This cover closes the underside of a small servo, keeps grit out and supports its circuit board. Sizes in mm; x and y from the body's centre, z up from the plane of the screw heads' crowns.
- The shell above ends at z=3.8, with a recess 63.9×28 up to z=5. An O-ring of 1 mm cord lies between the two and wants a fifth of squeeze.
- Six Ø2.2 screws at x=±30 and −8.2, y=±12.05, heads Ø4.2×1.8, pull the cover up. Tubes of the shell end at z=5 round each screw.
- The board is 59×25.2 and centred, with its underside at z=2.8; it has notches of radius 2.7 round the screws.
- Motor terminals reach down to z=2.2 at x=11, y=±8.5.
- A rubber lead sleeve, 6.6 wide, starts at z=3.8 in the middle of the −x end.
- The body passes a 67×31 opening.
- 20,000 are needed a year.

Squeeze, screw force and board height all meet in this cover, so its steps in z settle the shape. It is moulded in PA6-GF30, with all features drawn along z.

The rim stops at z=3.0, which leaves 0.8 mm for the 1 mm cord. A lip 1 mm thick rises to z=5 inside the recess with 0.08 mm of play a side and backs the O-ring.

Round each screw a Ø4.8 boss passes the board's notch and meets the shell's tube at z=5. Screw force therefore goes straight up the column and doesn't bend the 1.5 mm floor. Wider pads at z=2.8 carry the board. The floor's upper face is at z=1.8, 0.4 mm clear of the motor terminals.

The screw heads sit in notches open to the sides, with bevelled edges. The lip is cut down to z=3.8 over 6.6 mm for the lead sleeve.

The model, in build123d:

```python
"""Bottom cover."""

from build123d import *

CASE_L = 66.1
CASE_W = 30.2
CORNER_R, EDGE_R = 1.5, 0.8
WALL = 1.7
DRAFT = 0.5
BASE_Z = 0.3
LOWER_SEAM_Z = 3.0
SEAM_GAP = 0.8
MIDDLE_Z = LOWER_SEAM_Z + SEAM_GAP
LIP_INSET = 1.2
LIP_T = 1.0
LIP_H = 2.0
LOWER_LIP_Z = LOWER_SEAM_Z + LIP_H
SCREW_HEAD_H = 1.8
SCREW_X, SCREW_MID_X, SCREW_Y = 30.0, -8.2, 12.05
SCREWS = [(x, side * SCREW_Y) for x in (-SCREW_X, SCREW_MID_X, SCREW_X) for side in (-1, 1)]
SCREW_CLEAR_D = 2.4
SCREW_BOSS_D = 4.4
NOTCH_W, NOTCH_BEVEL, NOTCH_PAD_D = 4.8, 0.5, 7.6
FLOOR_T = 1.5
BOARD_Z = 2.8
LEAD_Z = 5.5
GROMMET_NOTCH_W, GROMMET_NOTCH_H = 6.6, 2 * (LEAD_Z - MIDDLE_Z)
BOTTOM = (Align.CENTER, Align.CENTER, Align.MIN)


def outline(inset=0.0):
    """The case's plan, drawn in by inset."""
    with BuildSketch() as plan:
        RectangleRounded(CASE_L - 2 * inset, CASE_W - 2 * inset, max(CORNER_R - inset, 0.8))
    return plan.sketch


def discs(diameter, places):
    with BuildSketch() as plan:
        with Locations(*places):
            Circle(diameter / 2)
    return plan.sketch


def drafted(plan, z0, z1, edge=0.0, bevel=0.0):
    """The plan at z0, extruded to z1 with draft; its far edge is rounded by edge or chamfered by bevel."""
    up = z1 > z0
    with BuildPart() as body:
        for face in plan.faces():
            face = face if (face.normal_at().Z > 0) == up else -face
            extrude(Pos(0, 0, z0) * face, abs(z1 - z0), taper=DRAFT)
        far = body.edges().group_by(Axis.Z)[-1 if up else 0]
        if edge:
            fillet(far, edge)
        if bevel:
            chamfer(far, bevel)
    return body.part


def notch_for_grommet():
    with BuildPart() as notch:
        with Locations((-CASE_L / 2, 0, MIDDLE_Z)):
            Box(4 * WALL, GROMMET_NOTCH_W, GROMMET_NOTCH_H, align=BOTTOM)
    return notch.part


def head_notches(width, places=SCREWS):
    """A notch round each screw head, open to the nearest sides."""
    with BuildSketch() as plan:
        for x, y in places:
            out_x = 0 if x == SCREW_MID_X else NOTCH_W * x / abs(x)
            with Locations((x + out_x / 2, y + NOTCH_W / 2 * y / abs(y))):
                RectangleRounded(width + abs(out_x), width + NOTCH_W, 0.4 * width)
    return plan.sketch


floor_z = BASE_Z + FLOOR_T
with BuildPart() as tray:
    add(drafted(outline(LIP_INSET + LIP_T), LOWER_LIP_Z, floor_z))
    add(drafted(head_notches(NOTCH_PAD_D), floor_z, BOARD_Z), mode=Mode.SUBTRACT)
    add(drafted(discs(SCREW_BOSS_D + 0.4, SCREWS), BOARD_Z, LOWER_LIP_Z), mode=Mode.SUBTRACT)
with BuildPart() as cover:
    add(drafted(outline(), LOWER_SEAM_Z, BASE_Z, edge=EDGE_R))
    add(drafted(outline(LIP_INSET), LOWER_SEAM_Z, LOWER_LIP_Z, bevel=0.2))
    add(tray.part, mode=Mode.SUBTRACT)
    add(drafted(head_notches(NOTCH_W), BASE_Z, SCREW_HEAD_H), mode=Mode.SUBTRACT)
    for place in SCREWS:
        loft([Pos(0, 0, BASE_Z + rise) * head_notches(NOTCH_W + 2 * flare, [place]) for rise, flare in ((0, NOTCH_BEVEL), (2 * NOTCH_BEVEL, -NOTCH_BEVEL / 2))], mode=Mode.SUBTRACT)
    add(notch_for_grommet(), mode=Mode.SUBTRACT)
    with Locations(*SCREWS):
        Cylinder(SCREW_CLEAR_D / 2, LOWER_LIP_Z, align=BOTTOM, mode=Mode.SUBTRACT)

result = cover.part
```
